Sheets like this, stacked 80 mm long, form the iron core of a servo motor's stator.

Requirements, from the shaft axis:
- Outside: shrunk into an aluminium housing bored 72 H7. It must still grip at 100 °C.
- Inside: an eight-pole magnet rotor, 40 mm in diameter, turns at up to 7,000 rpm.
- Winding: twelve equal coils, each of 26 turns of 0.8 mm wire, one round each tooth. They are wound in place by a needle that needs a 1.7 mm opening.
- Moulded end caps with arms 5.4 mm wide lie on the teeth and must not overhang them.
- A folded insulating film, 0.2 mm thick, lines each slot.
- Quantity: 240,000 sheets a year.

Eight poles at 7,000 rpm magnetise the iron at 4 x 7,000 / 60 = 467 Hz, so the core is built of thin insulated sheet: M400-50A, 0.5 mm. The yearly number justifies a progressive die.

The outside is 72.1 mm, 0.1 over the housing's bore. At 100 °C the aluminium gains 72 x 80 x (23.4 - 12) x 10⁻⁶ = 0.066 mm on the steel. That leaves 0.034 mm of grip nominally, but only 0.004 mm at the bore's upper limit. A sheet punched under 72.1 mm could therefore come loose, so the die must hold the outside to 72.1 +0.02/0. The 41 mm bore leaves 0.5 mm round the rotor.

Twelve parallel teeth, 5.6 mm wide, carry the coils and reach just past the caps' arms. Parallel teeth keep the flux density even along their length, and the slots widen outward. Each slot has about 81 mm² for two coil sides with 26 mm² of copper, which leaves room for film, wire coating and the needle's lane.

The slot mouth is 2.2 mm, so the needle passes. The tooth tips widen toward the bore, which gives the lining an edge to hook under. A ring of iron at least 4 mm thick behind the slots joins the teeth.

The part in build123d (millimetres):

```python
"""Stator lamination."""

import math
from build123d import *

LAM_T = 0.5
STATOR_D = 72
STATOR_BORE = 41
SHRINK_FIT = 0.1  # the housing gains 0.066 on the stack at 100 C
SLOTS, TOOTH_W, SLOT_MOUTH, SLOT_LIP, SLOT_TOP, SLOT_FLOOR, SLOT_R = 12, 5.6, 2.2, 21.5, 22.4, 31.7, 0.8
SLOT_ANGLE = 360 / SLOTS


def tan(degrees):
    return math.tan(math.radians(degrees))


def rounded_outline(points):
    """A face inside (x, y) and (x, y, corner radius) points."""
    with BuildSketch() as outline:
        with BuildLine():
            Polyline(*[p[:2] for p in points], close=True)
        make_face()
        for x, y, radius in (p for p in points if len(p) == 3):
            fillet(outline.vertices().sort_by_distance((x, y, 0))[0], radius)
    return outline.sketch


def slot_half_width(x, inset=0):
    """Half the slot's width at x from the axis, between parallel teeth."""
    return x * tan(SLOT_ANGLE / 2) - (TOOTH_W / 2 + inset) / math.cos(math.radians(SLOT_ANGLE / 2))


def slot_outline():
    """One slot along +x, open to the bore."""
    half = [(STATOR_BORE / 2 - 1, SLOT_MOUTH / 2), (SLOT_LIP, SLOT_MOUTH / 2), (SLOT_TOP, slot_half_width(SLOT_TOP)),
            (SLOT_FLOOR, slot_half_width(SLOT_FLOOR), SLOT_R)]
    return half + [(p[0], -p[1], *p[2:]) for p in reversed(half)]


slot = rounded_outline(slot_outline())
with BuildPart() as lamination:
    with BuildSketch():
        Circle((STATOR_D + SHRINK_FIT) / 2)
        Circle(STATOR_BORE / 2, mode=Mode.SUBTRACT)
        with PolarLocations(0, SLOTS):
            add(slot, mode=Mode.SUBTRACT)
    extrude(amount=LAM_T)

result = lamination.part
```
